This shaft joins a coupling to a conveyor screw, through an end bearing and two dust seals. It turns at 60 rpm both ways with 456 N m, and 1,000 at starting. Thrust is 2.9 kN either way, 6.4 at starting, and must pass into the bearing's inner ring. The screw also bears on the shaft sideways with 0.8 kN, 1.7 at starting.

Positions from the coupling end, in mm:
- 0 to 80: coupling hub, bore 38, with a 10 x 8 x 70 key;
- 86.8 to 136: bearing inner ring, bore 40;
- 144 to 166: two lip seals for a 40 mm shaft, greased, with abrasive dust beyond them;
- 206 to 346: bush in the screw's pipe, bore 40, with two M12 cross bolts in 12.5 mm holes at 266 and 326.

The seals are pushed on from the screw's end. 120 a year.

Torque is highest in effect at the first cross hole. A 39.9 mm shaft less a 12.5 mm hole keeps about 9,150 mm³ in torsion: 50 N/mm² at 456 N m and 110 at starting; the sideways load adds little. C45 carries that, and it can be hardened where the seals run.

The shaft is turned between centres in three steps. The coupling end is 38.02 mm for a tight hub, and its shoulder at 80 mm stops the hub. The middle is ground to 39.97 for bearing and seals. The screw's end is 39.9, so it slides into the bush.

Two circlip grooves, 37.5 mm across, hold the bearing ring from both sides. Each shoulder has 150 mm², so the starting thrust presses on it with 43 N/mm².

The track under the seals is hardened and ground against the dust. At the screw's end a lead-in 4 mm long opens the lips as they go on. They must then cross both cross holes, whose four mouths can cut them if left sharp, whatever the lead-in. So each mouth has a smooth 1 mm radius.

CAD program (CadQuery, mm):

```python
"""Drive shaft. A circlip on each side of the bearing takes the screw's thrust."""

from math import radians, tan
import cadquery as cq

PLATE = 6
PIPE_L = 1865
BUSH_L = 140
CROSS_HOLE_D = 12.5
CROSS_HOLES = (60, 120)  # from each pipe end
MOUTH_R = 1  # smooth, on the cross holes' mouths: the seals' lips slide over them
SHAFT_D = 40
SEAT_D = SHAFT_D - 0.03  # f7, ground: slides into the end bearings, and the seals run on it
HUB_BORE, SHAFT_END_L = 38, 80  # DIN 748 shaft end for the coupling
HUB_SEAT_D = HUB_BORE + 0.02  # m6: the hub is warmed and goes on up to the shoulder
SPIGOT_D = SHAFT_D - 0.1  # slides into the bush in the screw's pipe
LEAD_IN = 1.5
SEAL_LEAD_L = 4  # a flatter lead-in on the ends over which the seals go on
CENTRE_D, CENTRE_ANGLE = 6.7, 60  # centre holes of the shafts
TOP_HOLE_END = 40
TOP_HOLE_PITCH = 320
TOP_HOLE_COUNT = 7
TOP_HOLES = [TOP_HOLE_END + k * TOP_HOLE_PITCH for k in range(TOP_HOLE_COUNT)]  # from the section's end
GASKET_SEAT = 2
HEAD_Y = PLATE + GASKET_SEAT  # the first section begins
HANGER_Y = HEAD_Y + TOP_HOLES[-1]
HANGER_GAP = 70  # between the pipes
SCREW_REACH = HANGER_GAP / 2 + PIPE_L  # from the hanger to the outer end of each pipe
RING_FROM = 2
RING_TO = 51.2
GROOVE_D = 37.5
GROOVE_W = 1.85
COUPLING_Y = -114
COUPLING_GAP = 2
PIN_HUB_L = 55
NOSE_L = SHAFT_END_L - PIN_HUB_L
PIN_HALF_Y = COUPLING_Y + COUPLING_GAP / 2
KEYS = {28: (8, 7, 4, 3.3), 38: (10, 8, 5, 3.3), 40: (12, 8, 5, 3.3)}  # DIN 6885: width, height, depth in shaft, in hub
KEY_L, KEY_AT = 70, SHAFT_END_L / 2  # about 130 N/mm2 in the steel hub at the rated torque
DRIVE_SHAFT_Y = PIN_HALF_Y - NOSE_L
DRIVE_SHAFT_L = HANGER_Y - SCREW_REACH + BUSH_L - DRIVE_SHAFT_Y
DRIVE_SHAFT_HOLES = [DRIVE_SHAFT_L - BUSH_L + at for at in CROSS_HOLES]
CIRCLIP_GROOVES = (-DRIVE_SHAFT_Y - RING_TO - GROOVE_W, -DRIVE_SHAFT_Y - RING_FROM)
SPIGOT_L = BUSH_L + LEAD_IN


def cone_depth(d, angle):
    """Of a drill's point or a centre hole."""
    return d / 2 / tan(radians(angle / 2))


def cross_holes(heights):
    """Holes for the cross bolts of the screw's pipe, to extrude along X."""
    return cq.Workplane("YZ").pushPoints([(0, z) for z in heights]).circle(CROSS_HOLE_D / 2)


def key_seat(shaft_d, length, at):
    """The floor of a DIN 6885 keyway on the +Y side of a shaft, facing outward."""
    width, _, depth, _ = KEYS[shaft_d]
    floor = cq.Plane(origin=(0, shaft_d / 2 - depth, at), xDir=(0, 0, 1), normal=(0, 1, 0))
    return cq.Workplane(floor).slot2D(length, width)


def turned_shaft(holes, *steps, far_lead=LEAD_IN):
    """From z = 0 by (diameter, end) steps, with lead-ins, centre holes and the holes of its cross bolts."""
    near_r = steps[0][0] / 2
    far_r, length = steps[-1][0] / 2, steps[-1][1]
    centre_depth = cone_depth(CENTRE_D, CENTRE_ANGLE)

    corners = [(0, centre_depth), (CENTRE_D / 2, 0), (near_r - LEAD_IN, 0), (near_r, LEAD_IN)]
    for (d, end), (next_d, _) in zip(steps, steps[1:]):
        corners += [(d / 2, end), (next_d / 2, end)]
    corners += [
        (far_r, length - far_lead),
        (far_r - LEAD_IN, length),
        (CENTRE_D / 2, length),
        (0, length - centre_depth),
    ]
    return (
        cq.Workplane("YZ")  # keeps the revolved surface's seam clear of the cross holes
        .polyline(corners)
        .close()
        .revolve(360, (0, 0, 0), (0, 1, 0))
        .cut(cross_holes(holes).extrude(SHAFT_D, both=True))
        .edges("%BSPLINE")  # the cross holes' mouths
        .fillet(MOUTH_R)
    )


shaft = turned_shaft(
    DRIVE_SHAFT_HOLES,
    (HUB_SEAT_D, SHAFT_END_L),
    (SEAT_D, DRIVE_SHAFT_L - SPIGOT_L),
    (SPIGOT_D, DRIVE_SHAFT_L),
    far_lead=SEAL_LEAD_L,
)
for at in CIRCLIP_GROOVES:
    groove = cq.Workplane("XY", origin=(0, 0, at)).circle(SHAFT_D).circle(GROOVE_D / 2).extrude(GROOVE_W)
    shaft = shaft.cut(groove)

result = shaft.cut(key_seat(HUB_BORE, KEY_L, KEY_AT).extrude(SHAFT_D))
```
